- Holds the camera and video transmitter in a quadcopter's nose, and stops the battery in a crash.
- Datum: ground under the craft's centre; x forward, z up; mm.
- Frame above: underside z = 50, M2.5 screws at (21, ±15.25) reaching 4.1 below it.
- Pod floor: top at z = 2.5, with through slots 8.6 x 3.6 centred on (36, ±13.8). Side walls at y = ±22.5 (±18.5 behind x = 36, below z = 36); the nose narrows to ±13 at x = 52 low down and 57 at the top.
- Battery: padded front, 35 wide, z = 2.5 to 32.5, bearing at x = 32 with 185 N forward. Its 16 mm strap loops round the stop and returns at z = 36.
- Camera: 22 wide, M2 pivots at x = 46.5, z = 24; 100 N rearward on the lens.
- Transmitter: 16 x 22 x 4.5, under the frame, x = 38 to 54, needs air.
- Capacitor, 10 diameter, at x = 17.5 to 33.5, y = 5, z = 46, stays clear.
- 60 °C storage; 250 a year.

The battery's 185 N sets the structure. A bulkhead 3 mm thick spans 24.6 mm between two cheeks; spread over the pack's width, the load bends it to about 8 MPa. The cheeks run from the frame to the floor and end in feet that fill the slots with 0.3 mm of play. They deepen from 8 mm at the floor to about 19 mm at the camera, so the same two walls carry its pivots. Pads there leave 0.2 mm a side, which the screws close.

The top plate is open at the rear, which leaves the capacitor free. Two 1 mm ribs hold the transmitter off the plate for air, and a groove lets its cable tie lie below the frame. The bulkhead's top is notched to guide the strap.

I print it in PETG with the plate on the bed. The edge of the bulkhead overhangs and needs one support.

The part in CadQuery (millimetres):

```python
"""Camera bracket. Holds camera and transmitter, and its bulkhead stops the pack. It stands in the pod's floor and is screwed to the frame"""

import cadquery as cq

POD_H = 50
M2_CLEAR = 2.4
HOLE_PITCH = 30.5  # also the standard square of 36 mm flight boards
BRACKET_SCREWS = [(21, s * HOLE_PITCH / 2) for s in (1, -1)]
TIE_W = 2.5
TIE_T = 1
BODY_INSERT_D = 3.5
PLAY, LEAD_IN = 0.3, 0.3  # a side, at printed faces
FLOOR = 2.5
SHELF_T = 1.5
CELL_HALF_W = 18.5
CELL_H = 32
SHELF_Z = FLOOR + CELL_H
DECK = SHELF_Z + SHELF_T
PACK = (72, 35, 30)
PACK_X = -7
PACK_FRONT = PACK_X + PACK[0] / 2
FOAM = (28, 34, 3)
STRAP_W = 16
STRAP_WAY = STRAP_W + 1
TRANSMITTER, TRANSMITTER_X, TRANSMITTER_RIB, TRANSMITTER_RIB_Y = (16, 22, 4.5), 46, (2, 1), 8
CAMERA = (12, 22, 22)
CAMERA_PIVOT = (46.5, 24)
BRACKET_TAPER, BRACKET_END, BRACKET_T, BRACKET_BOSS = (30, 36), 52.5, 3, (7.4, 6)
CHEEK_Y, CHEEK_T, CHEEK_W, CHEEK_PAD_D, CHEEK_PLAY = 12.3, 3, 9, 6, 0.2
BULKHEAD_X, BULKHEAD_T, TENON_L, TENON_H = PACK_FRONT + FOAM[2], 3, 8, 2
TRANSMITTER_REAR = TRANSMITTER_X - TRANSMITTER[0] / 2


def both_sides(half):
    """A plan outline from its left half, listed from tail to nose."""
    return [(x, -y) for x, y in half] + half[::-1]


def insert_hole(d, depth):
    """The hole of a heat-set insert, with its lead-in, down from z = 0."""
    return (
        cq.Workplane("XZ")
        .polyline([(0, 0), (d / 2 + LEAD_IN, 0), (d / 2, -LEAD_IN), (d / 2, -depth), (0, -depth)])
        .close()
        .revolve(360, (0, 0, 0), (0, 1, 0))
    )


outer, side, under = CHEEK_Y + CHEEK_T, HOLE_PITCH / 2 + BRACKET_BOSS[0] / 2, POD_H - BRACKET_T
(x, z), rear, hole = CAMERA_PIVOT, BRACKET_SCREWS[0][0], insert_hole(BODY_INSERT_D, BRACKET_BOSS[1])

opening = (
    cq.Workplane("XY", origin=(rear, 0, under))
    .rect(2 * (TRANSMITTER_REAR - rear), 2 * CHEEK_Y)
    .extrude(BRACKET_T)
    .edges("|Z")
    .fillet(3)
)
bosses = (
    cq.Workplane("XY", origin=(0, 0, POD_H))
    .pushPoints(BRACKET_SCREWS)
    .circle(BRACKET_BOSS[0] / 2)
    .extrude(-BRACKET_BOSS[1])
)
bracket = (
    cq.Workplane("XY", origin=(0, 0, POD_H))
    .polyline(both_sides([(rear, side), (BRACKET_TAPER[0], side), (BRACKET_TAPER[1], outer), (BRACKET_END, outer)]))
    .close()
    .extrude(-BRACKET_T)
    .cut(opening)
    .union(bosses)
)

# cheeks, each with a rib back to its boss and a foot in the pod's floor
toe, sole = BULKHEAD_X + TENON_L, FLOOR - TENON_H
cheek = (
    cq.Workplane("XZ")
    .workplane(offset=CHEEK_Y)
    .polyline([
        (BULKHEAD_X + LEAD_IN, sole), (toe - LEAD_IN, sole), (toe, sole + LEAD_IN), (toe, FLOOR + PLAY),
        (x + CHEEK_W / 2, z), (BRACKET_END, under), (rear, under), (rear, POD_H - BRACKET_BOSS[1]),
        (rear + BRACKET_BOSS[0] / 2, POD_H - BRACKET_BOSS[1]), (BULKHEAD_X, DECK), (BULKHEAD_X, sole + LEAD_IN),
    ])
    .close()
    .extrude(CHEEK_T)
)
bracket = bracket.union(cheek).union(cheek.mirror("XZ"))

# bulkhead, notched for the strap
edge = CELL_HALF_W - PLAY
half = [(edge, FLOOR + PLAY), (edge, DECK - (edge - outer)), (outer, DECK), (CHEEK_Y, DECK + CHEEK_Y - STRAP_WAY / 2), (STRAP_WAY / 2, DECK)]
bulkhead = (
    cq.Workplane("YZ")
    .workplane(offset=BULKHEAD_X)
    .polyline(half + [(-y, h) for y, h in half[::-1]])
    .close()
    .extrude(BULKHEAD_T)
)
bracket = bracket.union(bulkhead)

# pads at the camera's pivots
rise = CHEEK_Y - CAMERA[1] / 2 - CHEEK_PLAY
for s in (1, -1):
    pad = cq.Solid.makeCone(
        CHEEK_PAD_D / 2 + rise, CHEEK_PAD_D / 2, rise, cq.Vector(x, s * CHEEK_Y, z), cq.Vector(0, -s, 0)
    )
    bracket = bracket.union(cq.Workplane(obj=pad))
bracket = bracket.cut(
    cq.Workplane("XZ", origin=(x, 0, z)).circle(M2_CLEAR / 2).extrude(outer, both=True)
)

# ribs that hold the transmitter off the plate, and the groove of its tie
ribs = (
    cq.Workplane("XY", origin=(TRANSMITTER_REAR, 0, under - TRANSMITTER_RIB[1]))
    .pushPoints([(0, s * TRANSMITTER_RIB_Y) for s in (1, -1)])
    .box(BRACKET_END - TRANSMITTER_REAR, *TRANSMITTER_RIB, centered=(False, True, False))
)
groove = (
    cq.Workplane("XY", origin=(TRANSMITTER_X, 0, POD_H))
    .rect(TRANSMITTER[0], TIE_W + 2 * PLAY)
    .extrude(-(TIE_T + PLAY))
)
bracket = bracket.union(ribs).cut(groove)
for at in BRACKET_SCREWS:
    bracket = bracket.cut(hole.translate((*at, POD_H)))

result = bracket
```
